To start a cold engine, this plate closes the air inlet over a carburetor's two small barrels, and the engine's own suction must help to open it. Measured 8 mm above the choke shaft's axis, the inlet is 89 mm wide and reaches 8 mm behind and 24.5 mm ahead of that axis, with corner radii of 3 mm at the rear and 17.5 mm in front; its walls close in by 1° going down, and the front one, which ends 1.5 mm below the axis, is measured on its line carried upward. The plate lies on a flat of the 6 mm shaft, 2 mm above the axis, with M3 threads 32 mm either side of the middle. Shut, its front edge slopes down at 15°, from where it turns 65° further; it bears up to 5 kPa, and 300,000 are needed a year.

A flat plate is enough here, blanked from 1 mm DC01 strip and zinc plated. The front part, 24.1 mm long, bears 0.005 MPa and bends at under 10 MPa.

It reaches 24.1 mm ahead of the axis and only 8.4 mm behind, so suction on the larger front side swings it open. Both lengths are measured along the slope. Shut at 15°, the plate clears the front and rear walls by about 0.2 to 0.3 mm, and at 43.8 mm half-width it clears the sides by about 0.6 mm, so it closes the inlet without wedging in the tapering walls.

The front corners have an 18.5 mm radius, slightly rounder than the inlet's, and the rear ones 3 mm. Two 3.4 mm holes take the M3 screws with enough play to centre the plate in the closed inlet.

The part in FreeCAD (millimetres):

```python
"""Choke plate. Its underside is z = 0, on the flat 2 mm above the shaft's axis; x = 0 lies over the axis and +x is the front."""

import FreeCAD as App
import Part
from FreeCAD import Vector


def pair(x, y):
    return [(x, -y), (x, y)]


def upright_edges(shape, x):
    edges = []
    for edge in shape.Edges:
        a, b = edge.Vertexes[0].Point, edge.Vertexes[-1].Point
        if abs(a.x - x) < 1e-6 and abs(b.x - x) < 1e-6 and abs(a.y - b.y) < 1e-6:
            edges.append(edge)
    return edges


TOWER = (-18, 14.5, 44.5)  # the inlet's rear, front and half-width; on this scale the shaft's axis is at -10
PLATE_T = 1

CHOKE_SCREWS = 32

rear, front, half = -8.4, 24.1, TOWER[2] - 0.7

plate = Part.makeBox(front - rear, 2 * half, PLATE_T, Vector(rear, -half, 0))
plate = plate.makeFillet(3, upright_edges(plate, rear))
plate = plate.makeFillet(18.5, upright_edges(plate, front))

holes = [Part.makeCylinder(1.7, PLATE_T + 2, Vector(x, y, -1)) for x, y in pair(0, CHOKE_SCREWS)]
result = plate.cut(holes)

Part.show(result)
```
